- Covers a ring of twelve countersunk screws where two parts of a robot arm join, and keeps dust and splashes (IP54) off them.
- It lies in a groove 13 wide, with a floor 145.6 across. The arm beside it is 148 across.
- It goes on after the screws, over a housing with a side port that measures about 570 round.
- It must come off by hand for service and go on again, without glue.
- People touch the arm here: no hard or sharp edge.
- Contact with oil and cleaning agents is likely.
- Needed: 600 a year.

The band must stretch over 570 mm and then cling at 457, so it has to be an elastic, endless ring. Its relaxed bore of 141 is 443 round, which means about 29% of stretch on the way. NBR allows that and resists oil.

Once in the groove it is still stretched by 4.6 on the diameter, or 3.3%, and so holds without glue. A stretch of only 0.4, or 0.3%, would not surely do that: a moulded rubber ring of this size can come out about 0.7 too wide, and the stretch on the way leaves some set, so the band could lie loose and let splashes reach the screws. The stretch in the groove also narrows the band by 0.2, so it is moulded 13.2 wide. In place it is 13 wide, fills the groove from side to side and shuts all twelve screw holes.

It is 1.4 thick in a groove 1.2 deep, so it stands about 0.2 proud, a soft edge that a fingernail can catch. Compression moulding makes it in one piece, with no joint that could open when it is stretched.

The part in CadQuery (millimetres):

```python
"""Joint band 32. Clings in its groove and shuts the screw holes."""

import cadquery as cq

D = 148  # across the seams
BAND = 13  # width of the seam band and length of the spigot
BAND_T = 1.2
BAND_GRIP = 2.3  # from the groove's floor in to the relaxed bore
BAND_PROUD = 0.2  # thickness beyond the groove's depth
BAND_SPARE = 0.2  # width that the stretch in the groove takes up


def ring(bore, d, z0, z1):
    return cq.Workplane("XY", origin=(0, 0, z0)).circle(d / 2).circle(bore / 2).extrude(z1 - z0)


# relaxed, as it is moulded
band = ring(D - 2 * (BAND_T + BAND_GRIP), D - 2 * (BAND_GRIP - BAND_PROUD), -BAND - BAND_SPARE, 0)

result = band
```
